Gates, gravel and grass hit the front edge of a racing quadcopter's floor plate, and this part protects it. Datum: frame centre, x forward; z from the plate's underside; mm.

- The plate is 2.5 thick. Its nose has corners at (81.7, 0) with radius 15 and (79, ±17) with radius 3.5; behind them the sides run straight back at y ±17 to x 58.
- M3 countersunk screws at (74, ±13.6) come from below, through this part and the plate, into side frames that stand on the plate.
- The ground is 3 below the plate; this part and its screws must stay clear of it.
- Knocks have no set load.
- Outdoor use, 1,000 a year.

Knocks call for a soft, tough material: TPU, injection moulded. The bumper is a shallow tray under the plate with a rim round its nose.

The floor is 2 mm thick, so 1 mm stays free above the ground. Countersinks, 6.75 mm across, let the screw heads lie flush in it. The screws squeeze soft material and can't be drawn tight, so they need locking threads.

The rim is as high as the plate's edge, 2.5 mm. It is about 2.1 mm thick at the tip and 1.6 mm at the sides, and ends at x 72.8, just behind the screws. The floor runs on to x 68.5. Everything opens upward or downward, so the mould parts at the top of the floor and needs no slides.

CAD program (CadQuery, mm):

```python
"""Nose bumper. x and y are the frame's; z = 0 is the bumper's own underside, 2 mm below the plate's."""

import cadquery as cq

WASHER_T = 2
PLATE_T = 2.5
M3_MOULDED = 3.4
SINK_D = 6.75  # takes the head of an ISO 10642 M3 screw
CHEEK_Y = 13.6
NOSE_SCREW_AT = (74, CHEEK_Y)
LOWER_NOSE = [(81.7, 0, 15), (79, 17, 3.5)]
LOWER_OUTLINE = [*LOWER_NOSE, (58.3, 17, 3), (55.5, 15.1, 4), (38.5, 15.1, 22), (22.5, 30.8, 6), (11.5, 20.2, 8), (3, 15.3, 8),
                 (-22, 30, 7), (-29, 20.5, 5), (-22.5, 9.5, 8), (-22.5, 0, 0)]
BUMPER_RIM_END, BUMPER_HEEL = 72.8, 68.5
BUMPER_OUTLINE = [(83.8, 0, 16), (81, 18.6, 5), (BUMPER_RIM_END, 18.6, 0), (BUMPER_HEEL, 15.5, 1), (BUMPER_HEEL, 0, 0)]


def mirrored(half):
    """The whole of an outline that is symmetric about the centre line."""
    half = [c for c in half if c[1] or c[2]]
    return half + [(x, -y, r) for x, y, r in reversed(half) if y]


def pair(*places):
    return [(x, side * y) for x, y in places for side in (1, -1)]


def shape(corners):
    """The face inside an outline of rounded corners."""
    points = [c[:2] for c in corners]
    sketch = cq.Sketch().polygon([*points, points[0]])
    for x, y, r in corners:
        if r:
            sketch = sketch.reset().vertices(cq.selectors.NearestToPointSelector((x, y, 0))).fillet(r)
    return sketch.reset()


plate = cq.Workplane("XY", origin=(0, 0, WASHER_T)).placeSketch(shape(mirrored(LOWER_OUTLINE))).extrude(PLATE_T)
heel = cq.Workplane("XY", origin=(BUMPER_RIM_END - 10 / 2, 0, WASHER_T)).rect(10, 40).extrude(PLATE_T)

bumper = (
    cq.Workplane("XY")
    .placeSketch(shape(mirrored(BUMPER_OUTLINE)))
    .extrude(WASHER_T + PLATE_T)
    .cut(plate)
    .cut(heel)
    .faces("<Z")
    .workplane(origin=(0, 0, 0))
    .pushPoints(pair(NOSE_SCREW_AT))
    .cskHole(M3_MOULDED, SINK_D, 90)
)

result = bumper
```
